We need the part that carries a mower's caster wheel and swivels with it. The origin is on the lawn, on the swivel's vertical axis, with x forward. The wheel is 124 mm across and 36 mm wide. Its 8 mm axle lies at x -30 and z 62, and with its spacer rings the hub is 41.2 mm wide. Above, the axle beam ends at z 135, where the inner ring of a ball bearing, 8 x 12.5 mm, wants a seat. An 8 mm stem comes up from below through that bearing and must turn with this part. Its head is 13 mm across and 2.5 mm high. The wheel pushes up with as much as 70 N, and 40 N may act sideways at the lawn. Mud and wet grass are normal. The yearly number is 20,000.

Two legs and a bridge over the wheel make one moulding, and glass-filled nylon gives it stiffness without rust. The legs stand 41.8 mm apart at the axle, which leaves 0.3 mm beside each spacer. They are 3.5 mm thick there and 4.7 mm at z 122, where they are 60 mm wide. If one leg takes the whole 40 N, it bends with 40 x 60 = 2,400 N mm, or about 11 MPa.

The stem is pressed into a boss, 0.08 mm under size, so that it turns with the fork. The boss starts at z 124, which keeps the stem's head about 2 mm clear of the wheel. A 12 mm collar on top reaches z 135 and touches only the bearing's inner ring, while the bridge stays 1.5 mm below the beam. The axle holes are 8.1 mm and need a slide each in the mould.

The part in CadQuery (millimetres):

```python
"""Fork."""

import math
import cadquery as cq

DRAFT = 1
CASTER_R = 62
CASTER_TRAIL = 30
BEAM_BOSS_Z = (135, 160)
FORK_GAP, FORK_LEG, FORK_PARTING, FORK_TOP_Z, STEM_FOOT_Z, PIN_D = 21, 4, 122, 133.5, 124, 8


def across(half):
    """The whole outline of a left half (y, z)."""
    return [*half, *((-y, z) for y, z in reversed(half))]


FORK_SIDE = [(13, FORK_TOP_Z), (-38, FORK_TOP_Z), (-CASTER_TRAIL - 16, FORK_PARTING), (-CASTER_TRAIL - 11, CASTER_R - 11), (-CASTER_TRAIL + 8, CASTER_R - 11), (14.5, FORK_PARTING)]

wide = FORK_GAP + FORK_LEG

side = (
    cq.Workplane("XZ")
    .polyline(FORK_SIDE).close()
    .extrude(40, both=True)
    .edges("|Y and <Z").fillet(10)
    .edges("|Y and >Z").edges(">X").fillet(3)
    .edges("|Y and >Z").edges("<X").fillet(6)
)
front = (
    cq.Workplane("YZ", origin=(-60, 0, 0))
    .polyline(across([(wide - 0.8, 40), (wide, FORK_PARTING), (wide - 0.3, FORK_TOP_Z + 0.01)])).close()
    .extrude(90)
    .edges("|X and >Z").fillet(4)
)
gap = (
    cq.Workplane("YZ", origin=(-70, 0, 0))
    .polyline(across([(FORK_GAP + 0.2, 30), (FORK_GAP - 0.8, FORK_TOP_Z - FORK_LEG)])).close()
    .extrude(110)
    .edges("|X and >Z").fillet(3)
)

shoulder_z = FORK_TOP_Z - 1
shoulder_r = 8 + (shoulder_z - STEM_FOOT_Z) * math.tan(math.radians(DRAFT))
stem = (
    cq.Workplane("XZ")
    .polyline([
        (0, STEM_FOOT_Z),
        (8, STEM_FOOT_Z),
        (shoulder_r, shoulder_z),
        (6, shoulder_z),
        (6, BEAM_BOSS_Z[0]),
        (0, BEAM_BOSS_Z[0]),
    ])
    .close()
    .revolve(360, (0, 0, 0), (0, 1, 0))
)

fork = side.intersect(front).cut(gap).union(stem)
fork = (
    fork.copyWorkplane(cq.Workplane("XY", origin=(0, 0, BEAM_BOSS_Z[0] + 1)))
    .pushPoints([(0, 0)])
    .hole(PIN_D - 0.08)
)
fork = (
    fork.copyWorkplane(cq.Workplane("XZ", origin=(0, -40, 0)))
    .pushPoints([(-CASTER_TRAIL, CASTER_R)])
    .hole(PIN_D + 0.1)
)

result = fork
```
